Please design the piece that backs the front bumper of our hospital delivery robot. The bumper is a self-adhesive foam strip 42 mm high, lying 56 to 98 mm above the floor. It runs round the nose and 104 mm back along each side. All there is behind it is the edge of the 5 mm steel chassis plate, 100 to 105 mm up: 480 mm wide, straight across the front, with corners of 42 mm radius.

Above 100 mm a plastic cover hangs at least 3 mm outside that edge. Inside, castor wheels 75 mm high sweep to within 3 mm of the edge line. At worst the robot leans on an obstacle with 460 N over 100 mm of bumper. Floors are mopped daily. We need 200 a year.

The foam needs a smooth wall that follows the plate's edge and hangs down to 56 mm. A strip of S235, laser cut with two rolled corners, does that and welds straight to the steel plate; powder coat after welding keeps the mop water off.

The cover leaves 3 mm, so I use 2 mm sheet. The load acts 77 mm up, 23 mm below the plate: 460 × 23 = 10,600 N mm on a 100 mm width, which is 159 MPa. Sheet of 1.5 mm would see 282 MPa and yield. A flange turned inward would stiffen the lower edge, but the castors sweep there, so the strip stays plain.

It is 48 mm high, from 56 to 104 mm, and so laps 4 mm of the plate's edge for the weld. The inside corner radius is the plate's own 42 mm. Cut edges are broken by 0.3 mm.

The model, in CadQuery:

```python
"""Bumper rail. Backs the foam bumper"""

import cadquery as cq

WIDTH = 500
LENGTH = 740
SIDE, END = WIDTH / 2, LENGTH / 2
EDGE_BREAK = 0.3  # on cut edges that a hand meets
BUMPER_FROM = 258
BUMPER_Z = (56, 98)
RAIL_T = 2
PLATE_LOW, PLATE_T = 100, 5
PLATE_TOP = PLATE_LOW + PLATE_T
PLATE_INSET = (10, 8)
PLATE_X, PLATE_Y, PLATE_R = SIDE - PLATE_INSET[0], END - PLATE_INSET[1], 42

# where the bends begin and end
BEND_X, BEND_Y = PLATE_X - PLATE_R, PLATE_Y - PLATE_R

rail = (
    cq.Workplane("XY", origin=(0, 0, BUMPER_Z[0]))
    # the chassis' edge round the nose
    .moveTo(-PLATE_X, BUMPER_FROM)
    .lineTo(-PLATE_X, BEND_Y)
    .tangentArcPoint((-BEND_X, PLATE_Y), relative=False)
    .lineTo(BEND_X, PLATE_Y)
    .tangentArcPoint((PLATE_X, BEND_Y), relative=False)
    .lineTo(PLATE_X, BUMPER_FROM)
    # and back along the outside of the sheet
    .lineTo(PLATE_X + RAIL_T, BUMPER_FROM)
    .lineTo(PLATE_X + RAIL_T, BEND_Y)
    .tangentArcPoint((BEND_X, PLATE_Y + RAIL_T), relative=False)
    .lineTo(-BEND_X, PLATE_Y + RAIL_T)
    .tangentArcPoint((-PLATE_X - RAIL_T, BEND_Y), relative=False)
    .lineTo(-PLATE_X - RAIL_T, BUMPER_FROM)
    .close()
    .extrude(PLATE_TOP - 1 - BUMPER_Z[0])
)

# the cut edges along both faces of the sheet, not those across its thickness
result = rail.faces("|Z or <Y").edges("not (|X and <Y)").chamfer(EDGE_BREAK)
```
